- Sliding lower half of a table tripod's leg. It carries the foot and the length lock.
- Datum: leg pivot with the leg extended; x down the leg, z outward. It slides 44 mm toward the pivot.
- Guide: channel 18 mm wide, roof at z = 2.1 with 1.6 mm corner chamfers. Below z = -3.5 the sides slope in at 30° to a floor at z = -6.6. The guide's mouth is near x = 103.
- A fixed boss, up to 6.1 mm diameter, crosses the channel at x = 96.
- The roof has a 10 mm slot, x = 26 to 85. Through it stands a lock button at x = 80: 9.6 mm diameter, side teeth 3 long and 13 across, top at z = 7.5, pressed 1.8 mm.
- Button spring: 5.5 mm outside, 0.6 wire, 10.5 long when fitted, with its upper end at z = 6.
- Foot: the pivot stands 94.4 mm above the table, leg 54° from vertical. A 1 mm rubber pad has a plug 2.6 × 5 × 4.2 at x = 150.8.
- Worst load: 17 N upward at the foot.
- 300,000 a year.

The foot load bends this leg most at the guide's mouth: 13.5 N across the leg × 46 mm = 0.62 N m. With a section modulus near 43 mm³ that is about 14 MPa, which ABS carries easily. It is injection moulded, with all openings along the pull.

The section is 17.6 mm wide and leaves 0.2 mm of play at the sides, roof and floor. A 56 mm window lets the leg pass the fixed boss over the full stroke. Twelve cells beside the window leave 1.2 mm ribs and a 1.8 mm top, in place of a thick bar that would sink.

The button sits in a round well with a floor at z = -4.5, which gives the spring its 10.5 mm. A short peg centres the spring, and a cross slot guides the teeth. Behind the button, a thumb rest of equal height gives the thumb something to push along.

The sole is cut level for the 54° splay and has a pocket for the pad's plug. Three grip ribs on the tapered toe end level with the sliding face.

The model, in CadQuery:

```python
"""Lower leg."""

from math import cos, radians, sin, tan
import cadquery as cq

DRAFT = 1
PLAY = 0.2  # between mouldings that slide, nest or latch
SPLAY = 54
SEAM_Z = -3.5
KEEL_Z = -8
END_BOW = 3
BORE_W = 18
ROOF_Z = 2.1
COVER_WALL = 1.4
REACH = 154
SLOT_W = 10
LOWER_W, LOWER_TOP, LOWER_KEEL = BORE_W - 2 * PLAY, ROOF_Z - PLAY, KEEL_Z + COVER_WALL + PLAY
WINDOW_X, WINDOW_L, WINDOW_W, RIB_PITCH = 118, 56, 6, 10
BUTTON_X, BUTTON_D, BUTTON_TOP, THUMB_L = 80, SLOT_W - 2 * PLAY, 7.5, 9
TOOTH_L = 3
TOOTH_SPAN = 13
WELL_Z = -4.5
SPRING_D = 5.5
SPRING_WIRE = 0.6
PAD_X = 150.8
PAD_PLUG = (2.6, 5)
HEEL_X = REACH - (SEAM_Z - LOWER_KEEL) * tan(radians(SPLAY))


def post(d, z0, z1, at=(0, 0), draft=DRAFT):
    """A drafted pin or hole, full size at z0 and narrower at z1."""
    small = d / 2 - abs(z1 - z0) * tan(radians(draft))
    up = cq.Vector(0, 0, 1 if z1 > z0 else -1)
    return cq.Workplane(obj=cq.Solid.makeCone(d / 2, small, abs(z1 - z0), cq.Vector(*at, z0), up))


def grip_rib(r):
    """An arc-shaped rib, 1 wide, around the start of the toe."""

    def polar(radius, angle):
        return (REACH - 12 + radius * cos(radians(angle)), radius * sin(radians(angle)))

    return (
        cq.Workplane("XY", origin=(0, 0, LOWER_TOP))
        .moveTo(*polar(r + 0.5, -25))
        .threePointArc(polar(r + 0.5, 0), polar(r + 0.5, 25))
        .tangentArcPoint(polar(r - 0.5, 25), relative=False)
        .threePointArc(polar(r - 0.5, 0), polar(r - 0.5, -25))
        .tangentArcPoint(polar(r + 0.5, -25), relative=False)
        .close()
        .extrude(-1.2)
    )


start, corner, half = BUTTON_X - THUMB_L, REACH - END_BOW, LOWER_W / 2 + 0.5
plan = (
    cq.Workplane("XY", origin=(0, 0, SEAM_Z))
    .moveTo(corner, half)
    .lineTo(start, half)
    .lineTo(start, -half)
    .lineTo(corner, -half)
    .threePointArc((REACH, 0), (corner, half))
    .close()
    .extrude(8, taper=DRAFT)
    .mirror("XY", (0, 0, SEAM_Z), union=True)
)

# drafted channel above the seam, 120 degree underside that lets three folded legs nest
top_half = LOWER_W / 2 - (LOWER_TOP - SEAM_Z) * tan(radians(DRAFT))
keel_half = LOWER_W / 2 - PLAY
sole_half = keel_half - (SEAM_Z - LOWER_KEEL) / tan(radians(30))
side = [
    (top_half, LOWER_TOP),
    (LOWER_W / 2, SEAM_Z),
    (keel_half, SEAM_Z),
    (sole_half, LOWER_KEEL),
]
leg = (
    cq.Workplane("YZ", origin=(start - 1, 0, 0))
    .polyline(side + [(-y, z) for y, z in reversed(side)])
    .close()
    .extrude(REACH - start + 2)
    .faces(">Z")
    .edges("|X")
    .chamfer(1.6)
    .intersect(plan)
)

# sole and tapered toe
sole = (
    cq.Workplane("XZ")
    .polyline([(HEEL_X, LOWER_KEEL), (REACH, LOWER_KEEL), (REACH, SEAM_Z)])
    .close()
    .extrude(LOWER_W, both=True)
)
toe = (
    cq.Workplane("XZ")
    .polyline([(REACH - 12, LOWER_TOP), (REACH, LOWER_TOP - 0.9), (REACH, LOWER_TOP)])
    .close()
    .extrude(LOWER_W, both=True)
)
leg = leg.cut(sole).cut(toe)

# three grip ribs
for k in range(3):
    leg = leg.union(grip_rib(6 + 2 * k))

window = (
    cq.Workplane("XY", origin=(WINDOW_X, 0, LOWER_KEEL))
    .slot2D(WINDOW_L, WINDOW_W + 0.6)
    .extrude(LOWER_TOP - LOWER_KEEL + 1, taper=2 * DRAFT)
)
cells = (
    cq.Workplane("XY", origin=(WINDOW_X, 0, LOWER_KEEL))
    .rarray(RIB_PITCH, (LOWER_W + WINDOW_W) / 2, 6, 2)
    .rect(RIB_PITCH - 1.2, 2.8)
    .extrude(LOWER_TOP - 1.8 - LOWER_KEEL, taper=DRAFT)
)
leg = leg.cut(window).cut(cells)

# thumb rest behind the button
thumb = (
    cq.Workplane("XY", origin=(start + 0.2 + 5.4 / 2, 0, LOWER_TOP))
    .placeSketch(cq.Sketch().rect(5.4, BUTTON_D).vertices("<X").fillet(3))
    .extrude(BUTTON_TOP - LOWER_TOP, taper=DRAFT)
)
tooth_slot = (
    cq.Workplane("XY", origin=(BUTTON_X, 0, LOWER_TOP))
    .rect(TOOTH_L + 2 * PLAY, TOOTH_SPAN + 3 * PLAY)
    .extrude(SEAM_Z - LOWER_TOP, taper=DRAFT)
)
leg = leg.union(thumb).cut(tooth_slot)

# the button's well and the spring's peg
leg = leg.cut(post(SLOT_W + 2 * PLAY, BUTTON_TOP, WELL_Z, (BUTTON_X, 0)))
leg = leg.union(post(SPRING_D - 3 * SPRING_WIRE, WELL_Z, WELL_Z + 1.5, (BUTTON_X, 0)))
for x in (BUTTON_X - 11.4 / 2, BUTTON_X + 11.4 / 2):
    for y in (-11.4 / 2, 11.4 / 2):
        leg = leg.cut(post(3, LOWER_KEEL, LOWER_TOP - 1.8, (x, y)))

pad_socket = (
    cq.Workplane("XY", origin=(PAD_X, 0, LOWER_KEEL))
    .rect(*PAD_PLUG)
    .extrude(-1 - LOWER_KEEL, taper=DRAFT)
)
result = leg.cut(pad_socket)
```
